On the chest of a toy robot sits a tiny amber jewel that looks like an indicator light; no lamp is behind it. It shows through a round-ended slot, 6 x 2.4 mm, in the floor of a shallow dish in the chest panel.

Measured from the dish's floor, the panel's surface round the dish is 0.6 mm in front and the panel's back is 1.4 mm behind, both at the height of the slot's axis. The dish's floor is upright, but the panel leans back toward its top: at the dish's upper rim, 2.5 mm above the axis, the surface is only 0.27 mm in front, and 2.2 mm above the axis the panel's back is 1.68 mm behind. The body shell closes the space 2.85 mm behind, with a recess of 8.4 x 4.8 mm round the slot's axis. The panel is fitted to the shell after the jewel is in place. As a loose jewel could be swallowed, it must stay in when a child pushes or picks at it. Yearly need: 200,000.

Anything this small has to be trapped, so I let the panel and the shell hold it. A flange of 8 x 4.4 mm, 1 mm larger than the slot all round, lies behind the panel and cannot pass forward. It is 1 mm thick and sits 0.1 mm off the shell's floor, so a push from outside goes straight into the shell. Its upper edge sets the thickness: the leaning panel leaves 2.85 - 1.68 = 1.17 mm there, and the front face of a 1.2 mm flange would run 0.13 mm into the panel. At 1 mm the flange is 0.07 mm clear of it.

The front is 6.04 x 2.44 mm, a light press in the slot. That keeps the lens in the panel while the panel is carried to the shell. It rises 0.55 mm from the dish's floor, just under the surface to its left and right. The dish's upper rim is lower, and the lens stands 0.28 mm proud of it; a nail can catch it there, but the flange keeps it in. A 0.4 mm radius softens its edge.

Tinted polycarbonate gives the glow and does not chip. It is moulded with the parting and the gate at the flange, both out of sight.

The part in CadQuery (millimetres):

```python
"""Amber lens, drawn in its place on the robot: it faces -y, the slot's axis is at x = 0, z = 87.6, and the dish's floor at y = -29.29."""

import cadquery as cq

RIB = 1.2
FIT = 0.15  # gap round trim
TORSO = [(46, 37.8, 24, 3.2, 0.74), (54, 37.8, 24.3, 3.2, 0.7), (61, 37.7, 25, 3.1, 0.42), (67.5, 37.8, 26.6, 3, 0.15), (74, 38.8, 28.3, 3, 0.02),
         (81, 39.3, 29, 3, 0),
         (87.5, 37.8, 28.7, 2.9, 0), (93, 35.3, 27.8, 2.75, 0), (99, 33, 26.6, 2.6, 0), (110, 30.7, 23.8, 2.5, 0), (121, 28.7, 21, 2.3, 0), (129, 27, 18.5, 2.3, 0)]
PANEL_SUNK = 0.8
AMBER_Z, AMBER_WIDE, AMBER_HIGH = 87.6, 6, 2.4


def row_at(rows, at):
    """The row of a table at any height, on smooth curves through its rows."""
    k = max(i for i in range(len(rows) - 1) if rows[i][0] <= at or i == 0)
    before, a, b, after = rows[max(k - 1, 0)], rows[k], rows[k + 1], rows[min(k + 2, len(rows) - 1)]
    step = b[0] - a[0]
    t = (at - a[0]) / step
    return [(1 + 2 * t) * (1 - t) ** 2 * q + t * t * (3 - 2 * t) * r + step * t * (1 - t) * ((1 - t) * (r - p) / (b[0] - before[0]) - t * (s - q) / (after[0] - a[0]))
            for p, q, r, s in zip(before, a, b, after)]


def chest_y(x, z):
    _, half, deep, full, _ = row_at(TORSO, z)
    return -deep * (1 - (abs(x) / half) ** full) ** (1 / full)


AMBER_SEAT = chest_y(0, AMBER_Z) + PANEL_SUNK + FIT
AMBER_FLANGE = AMBER_SEAT + 0.2  # the flange's front face, clear of the leaning panel at its upper edge


def amber_prism(grow, start, end):
    return (
        cq.Workplane("XZ", origin=(0, start, AMBER_Z))
        .rect(AMBER_WIDE + 2 * grow, AMBER_HIGH + 2 * grow)
        .extrude(start - end)
        .edges("|Y")
        .fillet(AMBER_HIGH / 2 + grow - 0.05)
    )


lens = amber_prism(0.02, AMBER_FLANGE, AMBER_SEAT - 2.1).faces("<Y").edges().fillet(0.4)
lens = lens.union(amber_prism(1, AMBER_FLANGE, AMBER_SEAT + RIB))

result = lens
```
